Two beams run across the base of a stackable incubator shaker, one near the front and one near the back. Each stands on three levelling feet. Design this beam; positions are from its middle.

- Feet: M12 studs in threaded bushes, 24 mm across and 22 mm long, at 0 and ±515 mm.
- The feet come off an upper unit, whose base must then lie flat, with nothing below the beam's underside.
- Ends: 12 mm side bars, 70 mm high, with inner faces at ±573 mm.
- A flat deck lies on top, level with the side bars' upper edges.
- Two 50 mm wide cross members meet its inner side, 285 mm left and 15 mm right of the middle.
- Load: 3 kN, half of three loaded units. On an uneven floor the middle foot may carry all of it, with 1.5 kN at each end of the beam.
- 800 a year.

The worst case is a beam balanced on its middle foot: 1.5 kN × 573 mm = 860 N·m. A closed steel section carries that with flat faces for the deck and cross members, so I take 70 × 50 × 3 mm box tube in S235, sawn to 1,146 mm to fit between the side bars. Its 70 mm height matches theirs.

Three 24 mm holes go through the bottom wall only, one for each foot bush. The bushes are welded in flush, so the underside stays flat once the feet are off. The middle hole is also the weakest section. It leaves a section modulus of about 9,100 mm³, and 860 N·m over that gives 94 MPa, against a yield of 235.

The side bars close the tube's ends, and the bushes' open threads let it breathe during welding. It is powder-coated with the rest of the base.

CAD program (OpenSCAD, mm):

```openscad
// Base tube.

$fn = 96;

BASE_W = 1170;
TUBE_W = 50;
TUBE_H = 70;
TUBE_T = 3;
SIDE_T = 12;
FOOT_PITCH = 515;
FOOT_BUSH = 24;

module holes(points, d, reach = 8) {
    for (p = points)
        translate(p)
            cylinder(d = d, h = 2 * reach, center = true);
}

module rounded_rectangle(w, h, r) {
    offset(r = r)
        square([w - 2 * r, h - 2 * r], center = true);
}

module box_section(w, h, wall, length, r) {
    rotate([90, 0, 90])
        linear_extrude(height = length, center = true)
            difference() {
                rounded_rectangle(w, h, r);
                rounded_rectangle(w - 2 * wall, h - 2 * wall, r - wall);
            }
}

difference() {
    box_section(TUBE_W, TUBE_H, TUBE_T, BASE_W - 2 * SIDE_T, 5);
    holes([for (k = [-1, 0, 1]) [k * FOOT_PITCH, 0, -TUBE_H / 2]], FOOT_BUSH);
}
```
